Under the nose of an SFP+ plug runs a release slider with two return springs. This piece keeps them in, guides the slider from below, seats the springs and ends the stroke. Sizes in mm; x outward from the stop face, z up from the underside.

- Nose: sides at y ±6.65 with ledges at z 3.75, 0.6 deep, x 0.8 to 6.8; solid shoulders at x 6.8 take outward load.
- Slider: underside z −1.3, y up to ±5.45; its stop faces start at x 3.9 and travel 2.7.
- Springs: Ø1.5 at y ±3.25, z −0.45, from x 1.6, fitted length 5.0.
- Slider's tines at y ±1.5 to ±2.3 run beside the springs and bend down 1 mm at their tips, x −5.5.
- The cage's tongue needs free space below, y ±2.6, out to x 1.9.
- Pull against the stop: 30 N.
- Ports at 14.25 pitch. Fitted after these, without screws. 200,000 a year.

Floor, seats and hooks can all be folded from one strip, so this is half-hard stainless, 0.25 mm thick, from a progressive die.

It wraps the nose as a U. Lips at the top reach 0.5 mm over the ledges, and it snaps on from below. With 0.25 mm walls it is 13.8 mm wide, inside the port pitch. The floor's upper face is at z −1.35, 0.05 mm under the slider.

Two tabs fold up from the floor with their faces at x 6.6. That gives the springs their 5.0 mm and stops the slider after 2.7 mm. Each is 2.2 mm wide, from y 2.45 to 4.65, so it reaches across the full width of the end coil and still meets the slider's block outside it. The inner top corner is bevelled 0.6 mm to clear the bent tine.

A notch in the floor, y ±2.7 and out to x 2.0, leaves the tongue its space. Outward load passes through the clip's end edges into the shoulders.

The part in OpenSCAD (millimetres):

```openscad
// Latch clip.

$fn = 96;

NOSE_L = 7.5;
NOSE_HALF = 6.9;
PLAY = 0.1;
TINE_Z = 0.05;
SLIDER_X = 0.8;
SPRING_X = 1.6;
SPRING_L = 5.0;
SPRING_Y = 3.25;
TROUGH_D = 1.6;

SEAT_X = SPRING_X + SPRING_L;
SEAT_IN = 2.7;
SEAT_OUT = 4.65;
SEAT_TOP = TINE_Z - PLAY;
// each seat reaches across its spring's end coil; its corner clears the bent tine
SEAT_EDGE = SPRING_Y - TROUGH_D / 2;
SEAT_BEVEL = 0.6;

CLIP_X = SLIDER_X + PLAY;
CLIP_END = 6.7;
CLIP_T = 0.25;
CLIP_R = 0.25;
CLIP_Z = -1.6;
CLIP_TOP = 4.0;
CLIP_LIP = 6.15;
CLIP_NOTCH = 2.0;
CLIP_RELIEF = 0.4;
SEAT_START = SEAT_X - CLIP_R - CLIP_T;

EPS = 0.01;

width = 2 * NOSE_HALF;
height = CLIP_TOP - CLIP_Z;

// A level cutter, 1 mm high, standing on height z, with EPS to spare above and below.
module plan(x0, x1, half, z) {
    translate([x0, -half, z - EPS])
        cube([x1 - x0, 2 * half, 1 + 2 * EPS]);
}

// A rounded rectangle, the clip's cross-section.
module section(width, height, radius) {
    offset(r = radius)
        square([width - 2 * radius, height - 2 * radius], center = true);
}

// Points on an arc about the centre of the seat's bend.
function bend(radius, from, to, steps = 24) = [
    for (i = [0 : steps])
        let (a = from + (to - from) * i / steps)
        [SEAT_X - CLIP_R + radius * cos(a), CLIP_Z + CLIP_T + CLIP_R + radius * sin(a)]
];

// spring seats, which also end the stroke
module seat() {
    difference() {
        translate([0, -SEAT_EDGE, 0])
            rotate([90, 0, 0])
                linear_extrude(SEAT_OUT - SEAT_EDGE)
                    polygon(concat(
                        [[SEAT_START - EPS, CLIP_Z]],
                        bend(CLIP_R + CLIP_T, -90, 0),
                        [[SEAT_X + CLIP_T, SEAT_TOP], [SEAT_X, SEAT_TOP]],
                        bend(CLIP_R, 0, -90),
                        [[SEAT_START - EPS, CLIP_Z + CLIP_T]]
                    ));

        // bevel on the upper inner corner
        translate([SEAT_X - EPS, -SEAT_EDGE, SEAT_TOP])
            rotate([90, 0, 90])
                linear_extrude(CLIP_T + 2 * EPS)
                    polygon([
                        [-SEAT_BEVEL - EPS, EPS],
                        [EPS, -SEAT_BEVEL - EPS],
                        [EPS, EPS]
                    ]);
    }
}

union() {
    difference() {
        translate([CLIP_X, 0, (CLIP_TOP + CLIP_Z) / 2])
            rotate([90, 0, 90])
                linear_extrude(CLIP_END - CLIP_X)
                    difference() {
                        section(width, height, CLIP_R + CLIP_T);
                        section(width - 2 * CLIP_T, height - 2 * CLIP_T, CLIP_R);
                    }
        plan(0, NOSE_L, CLIP_LIP, CLIP_TOP - 1);
        plan(0, CLIP_NOTCH, SEAT_IN, CLIP_Z); // room for the cage's tongue
        plan(SEAT_START, NOSE_L, SEAT_OUT + CLIP_RELIEF, CLIP_Z);
    }
    seat();
    mirror([0, 1, 0]) seat();
}
```
